The back of a domed surgical camera housing needs a panel for its cable socket and stop button, splash-tight with the silicone mat described here. We build 20,000 a year.

Datum: the dome's axis, with z = 0 at the top of the base, 0.15 mm below the dome's lower rim; the panel is at +x. The dome's radius is 41 mm at the rim and 40.6 mm at z = 25, its wall is 2 mm, and its opening is 16.4 mm wide at the top and 17.1 mm at the rim, and reaches up to z = 31.7. The dome comes down from above, last. The chassis's top is at z = 3.8, and its radius is 39.5 mm.

The socket is 8.94 x 3.26 mm with round ends, at z = 9.5, its mouth at x = 40.4. The stop button is at z = 24.

The mat is 12 mm wide and 1.2 mm thick, from z = 6.2 to 30, with its outer face at x = 38.8. From it rise a lip round the socket, 10.64 x 4.96 mm, and a boot 10.4 mm across at its root. The boot's top is at x = 44.4 and moves in by 2.5 mm.

The dome comes down last, so it can hold the panel without screws. A lip 1.2 mm thick reaches 1.5 mm past the panel's sides and top, behind the dome's wall, and a foot stands on the chassis.

PC-ABS is tough enough for a handled housing, and moulding gives the curved face. The parting line follows the dome's curve, and the core forms the mat's seat.

Both openings seal radially. The socket's hole is 10.34 x 4.66 mm, which squeezes the lip by 0.15 mm all round. The button's bore is 10 mm and squeezes the boot's root by 0.2 mm a side. The mat's pocket is 0.2 mm larger than the mat on every edge, so the mat finds its place by the two openings.

The panel's own edge is sealed with silicone, because with the two openings alone the back would not be splash-tight: the gap to the dome is 0.2 mm at the top and up to 0.5 mm at each side, and the lip behind it stands 0.1 mm off the dome's wall. Below, the panel only rests on the chassis, with a gap of 0.1 mm round the chassis's edge. Once the dome is on, and with the base unlatched and taken off, flowable silicone sealant fills the gap to the dome along both sides and the top, at least 1 mm deep, and closes the gap to the chassis from below. It is an alkoxy-cure grade, which gives off no acetic acid to corrode the copper behind the panel. It is wiped flush at the panel's lower edge and off the chassis's underside, where the base seats, and the base stays off until it has cured, or it would stick to the base. That takes about a day, so a day's output, some 80 cameras, stands waiting.

Round the button a flat rim of 12.8 mm ends at x = 41. The boot stands 3.4 mm above it, and still 0.9 mm when pressed home, so a thumb gives it the whole 2.5 mm. A shallow flat round the socket makes room for the plug's grip.

The model, in CadQuery:

```python
"""Rear panel."""

import math
import cadquery as cq

DRAFT = 0.6  # degrees, on deep moulded walls
PLAY = 0.2  # between mouldings that move
DOME_R, DOME_H, DOME_WALL, SEAM_GAP = 41, 96, 2, 0.15
DOME_WAIST = (40.6, 25)  # radius and height at which the cone turns into the crown
DOME_CROWN = [(39.9, 42), (38.2, 59), (34.8, 75), (30.3, 84), (24.5, 90.6), (15, 94.8)]
PANEL_W, PANEL_H, USB_Z, STOP_Z = 16, 31.5, 9.5, 24  # tether socket and stop switch at the back
BEZEL_D, BEZEL_BORE, BEZEL_X = 12.8, 10, 41  # flat rim round the stop button, which stands 3.4 proud of it, and 0.9 when pressed home
MAT_W = 12
MAT_T = 1.2
MAT_Z = (6.2, STOP_Z + 6)
MAT_LIP = 0.9
MAT_SQUEEZE = 0.2
CHASSIS_R = 39.5
FLOOR_Z = 3.8
MAIN_X = 28.8
MAIN_T = 1.6
USB_W = 8.94
USB_T = 3.26
USB_H = 10
STOP_H = 7.2


def lean(height):
    return abs(height) * math.tan(math.radians(DRAFT))


def boss(d, root, end, z):
    """A drafted round along x, of diameter d at its root."""
    profile = [(root, 0), (root, d / 2), (end, d / 2 - lean(end - root)), (end, 0)]
    return cq.Workplane("XY", origin=(0, 0, z)).polyline(profile).close().revolve(360, (0, 0, 0), (1, 0, 0))


def bore(d, mouth, floor, z, lead_in=0.3):
    """A drafted hole along x, of diameter d at its floor, with a chamfered mouth."""
    r, step = d / 2 + lean(floor - mouth), math.copysign(lead_in, floor - mouth)
    profile = [(mouth, 0), (mouth, r + lead_in), (mouth + step, r), (floor, d / 2), (floor, 0)]
    return cq.Workplane("XY", origin=(0, 0, z)).polyline(profile).close().revolve(360, (0, 0, 0), (1, 0, 0))


def block(xs, ys, zs):
    size = (xs[1] - xs[0], ys[1] - ys[0], zs[1] - zs[0])
    return cq.Workplane("XY").box(*size, centered=False).translate((xs[0], ys[0], zs[0]))


def both(half):
    return -half, half


def skin_r(z, inset=0):
    return DOME_R - inset - (DOME_R - DOME_WAIST[0]) * z / DOME_WAIST[1]


def skin(inset=0):
    """The dome's outer body, or what lies inset under its surface."""
    rise = (DOME_WAIST[0] - DOME_R, DOME_WAIST[1])
    curve = cq.Edge.makeSpline(
        [cq.Vector(*p) for p in (DOME_WAIST, *DOME_CROWN, (0, DOME_H))],
        tangents=[cq.Vector(*rise), cq.Vector(-1, 0)],
    )
    points = []
    for k in range(1, 16):
        p, t = curve.positionAt(k / 16), curve.tangentAt(k / 16)
        points.append((p.x - t.y * inset, p.y + t.x * inset))
    foot, waist = (skin_r(SEAM_GAP, inset), SEAM_GAP), (DOME_WAIST[0] - inset, DOME_WAIST[1])
    return (
        cq.Workplane("XZ")
        .moveTo(*waist)
        .spline([*points, (0, DOME_H - inset)], tangents=[rise, (-1, 0)], includeCurrent=True)
        .lineTo(0, SEAM_GAP)
        .lineTo(*foot)
        .close()
        .revolve(360, (0, 0, 0), (0, 1, 0))
    )


USB_X, MAT_X = MAIN_X + MAIN_T + USB_H, MAIN_X + MAIN_T + STOP_H + MAT_T  # the socket's mouth, and the seal's seat in the panel


def round_socket(grow, start, end):
    """The tether socket's outline, grown all round, between two x."""
    return (
        cq.Workplane("YZ", origin=(start, 0, USB_Z))
        .slot2D(USB_W + 2 * grow, USB_T + 2 * grow)
        .extrude(end - start)
    )


# holds it in; lies behind the dome's wall
lip = (
    skin(DOME_WALL + 0.1)
    .cut(skin(DOME_WALL + 1.3))
    .intersect(block((0, DOME_R), both(PANEL_W / 2 + 1.5), (FLOOR_Z, PANEL_H + 1.5)))
)

panel = (
    cq.Workplane("XZ")
    .polyline([
        (CHASSIS_R + 0.1, SEAM_GAP),
        (skin_r(SEAM_GAP), SEAM_GAP),
        (skin_r(PANEL_H), PANEL_H),
        (skin_r(PANEL_H, DOME_WALL + 1), PANEL_H),
        (skin_r(FLOOR_Z, DOME_WALL + 1), FLOOR_Z),
        (CHASSIS_R + 0.1, FLOOR_Z),
    ])
    .close()
    .revolve(360, (0, 0, 0), (0, 1, 0))
    .intersect(block((0, DOME_R + 1), both(PANEL_W / 2), (0, PANEL_H)))  # the gap round this edge is filled with silicone sealant once the dome is on
    .union(lip)
    .union(block((35.5, 38.3), both(PANEL_W / 2 - 2), (FLOOR_Z, FLOOR_Z + 1.5)))  # foot, which stands on the chassis
    .cut(round_socket(1.9, USB_X - 0.1, DOME_R + 1))  # flat for the plug's grip
    .union(boss(BEZEL_D, MAT_X, BEZEL_X, STOP_Z))
    .cut(block((MAIN_X, MAT_X), both(MAT_W / 2 + PLAY), (MAT_Z[0] - PLAY, MAT_Z[1] + PLAY)))
    .cut(round_socket(MAT_LIP - MAT_SQUEEZE, MAT_X, USB_X))
    .cut(bore(BEZEL_BORE, BEZEL_X, MAT_X, STOP_Z))
)

result = panel
```
